To free a satellite's antenna, one of two small resistors melts a taut thread that runs over both, and this piece holds them at the right heights on a circuit board. Each resistor is 1.8 mm in diameter and 3.6 mm long, with 0.5 mm leads bent down 5.08 mm apart. Along the thread, the first has its axis at x = 0, 3.75 mm above the board, and the second at x = 5, 2.55 mm above it; a metal post begins at x = 6.8. The thread presses on them with about 4 and 11 N, either may run at 2 W for 5 seconds, and eight pieces are needed a year.

The leads alone may bend under 11 N, and the thread would then lose its pressure on the hot resistor. So the bodies need a solid seat. Metal would draw the heat away from the thread, and a common thermoplastic could soften. Phenolic laminate insulates and does not melt.

Both seats must keep their heights relative to each other. I make one stepped block and mill it lying on its side, so that one profile cut gives both. The seats' lowest points are 2.85 and 1.65 mm above the board, one resistor radius below each axis. Their radius is 1 mm for a 0.9 mm body, and they rise only 0.45 mm round it, so the top stays free for the thread.

The block is 3.6 mm wide, as long as the resistors' bodies, and clears the leads by about 0.5 mm on each side. It ends at x = 6.3, short of the post. Its flat underside is bonded to the board.

The model, in FreeCAD:

```python
"""Resistor saddle. Seats both resistors at their heights, between their leads. It lies on its side: x runs along the thread, and y is the height above the board."""

import FreeCAD as App
import Part
from FreeCAD import Vector

BURN = [(27.5, 3.75), (32.5, 2.55)]  # distance along the thread, and height; with 2 W a resistor melts the thread in under 5 s from -22 C
BURN_D = 1.8
BURN_L = 3.6
SADDLE_END, SADDLE_SEAT, SADDLE_DIP, SADDLE_R = 1.3, 1, 0.45, 0.8


def span(x0, x1, y0, y1):
    """A block between two x and two y, as long as a resistor."""
    return Part.makeBox(x1 - x0, y1 - y0, BURN_L, Vector(x0, y0, -BURN_L / 2))


def near(edges, *points):
    """Those edges whose middles lie at the given points."""
    return [e for e in edges if any(e.CenterOfMass.distanceToPoint(Vector(*p)) < 0.01 for p in points)]


(main, high), (spare, low) = [(s - BURN[0][0], up - BURN_D / 2) for s, up in BURN]
part = span(main - SADDLE_END, main + SADDLE_END, 0, high + SADDLE_DIP)
part = part.fuse(span(main, spare + SADDLE_END, 0, low + SADDLE_DIP)).removeSplitter()
part = part.makeFillet(SADDLE_R, near(part.Edges, (main + SADDLE_END, low + SADDLE_DIP, 0)))
for x, y in (main, high + SADDLE_SEAT), (spare, low + SADDLE_SEAT):
    part = part.cut(Part.makeCylinder(SADDLE_SEAT, BURN_L + 2, Vector(x, y, -BURN_L / 2 - 1)))

result = part
Part.show(result)
```
